Sixteen of these hold up a gantry on a floor that is up to 25 mm out of level. Heights are from the floor.

- Below: a steel pad with a 45 mm recess, whose bottom is at 15 mm.
- Through the middle: an M24 anchor whose top is at 226 mm. A 4 mm washer and a 21.5 mm nut pull this part down.
- Around it: the column's base, 20 mm thick with a 50 mm hole. Its underside is at 52 mm and must be able to rise by 25 mm. Two M48 x 2 nuts, 24 mm high, clamp it.
- A fitter must be able to hold or turn the part from above with the base in place.
- Load: 40 kN from the anchor, and 45 kN more from the base.
- 320 a year.

Screw and anchor share one axis, so the screw is hollow: a 25 mm bore lets the M24 anchor pass. Hollow bar in S235 saves most of the drilling, and turning makes thread and ends.

The M48 x 2 thread runs from 25 to 150 mm above the floor. With the base at 52 mm the upper nut ends at 96 mm, so the base can rise 54 mm. It can drop only 3 mm, so levelling starts from the floor's highest point.

Both ends are turned down to 44 mm. The lower one fits the pad's recess, and the upper one lets the nuts slip on. Two flats, 41 mm apart and 20 mm long, take a spanner at the top. The 160 mm length ends at 175 mm, which leaves room for washer and nut on the anchor.

At the lower neck 85 kN gives about 83 MPa. The part is zinc-plated.

The part in build123d (millimetres):

```python
"""Levelling screw. Hollow, M48 x 2, with two flats for a spanner. z = 0 is its lower end, 15 mm above the floor."""

from build123d import *

BOTH = (-1, 1)
JACK_D = 48
JACK_NECK = 44
JACK_BORE = 25
JACK_L = 160
JACK_THREAD = (10, 135)
JACK_FLATS = 41
JACK_FLAT_L = 20


def about(size, middle=0):
    return middle - size / 2, middle + size / 2


def brick(xs, ys, zs, mode=Mode.ADD):
    with Locations((min(xs), min(ys), min(zs))):
        Box(*(max(span) - min(span) for span in (xs, ys, zs)), align=Align.MIN, mode=mode)


def outline(points, mode=Mode.ADD):
    turning = sum(a[0] * b[1] - a[1] * b[0] for a, b in zip(points, points[1:] + points[:1]))
    Polygon(*(points if turning > 0 else points[::-1]), align=None, mode=mode)


def turned(profile):
    """The half section (radius, z) of a round piece, for revolve."""
    with BuildSketch(Plane.XZ) as section:
        outline(profile)
    return section.sketch


JACK_PROFILE = [(JACK_BORE / 2, 0), (JACK_NECK / 2 - 1, 0), (JACK_NECK / 2, 1), (JACK_NECK / 2, JACK_THREAD[0] - 2), (JACK_D / 2, JACK_THREAD[0]), (JACK_D / 2, JACK_THREAD[1]),
                (JACK_NECK / 2, JACK_THREAD[1] + 2), (JACK_NECK / 2, JACK_L - 1), (JACK_NECK / 2 - 1, JACK_L), (JACK_BORE / 2, JACK_L)]

with BuildPart() as screw:
    revolve(turned(JACK_PROFILE), Axis.Z)
    for i in BOTH:
        brick((i * JACK_FLATS / 2, i * JACK_D), about(JACK_D), (JACK_L - JACK_FLAT_L, JACK_L), Mode.SUBTRACT)

result = screw.part
```
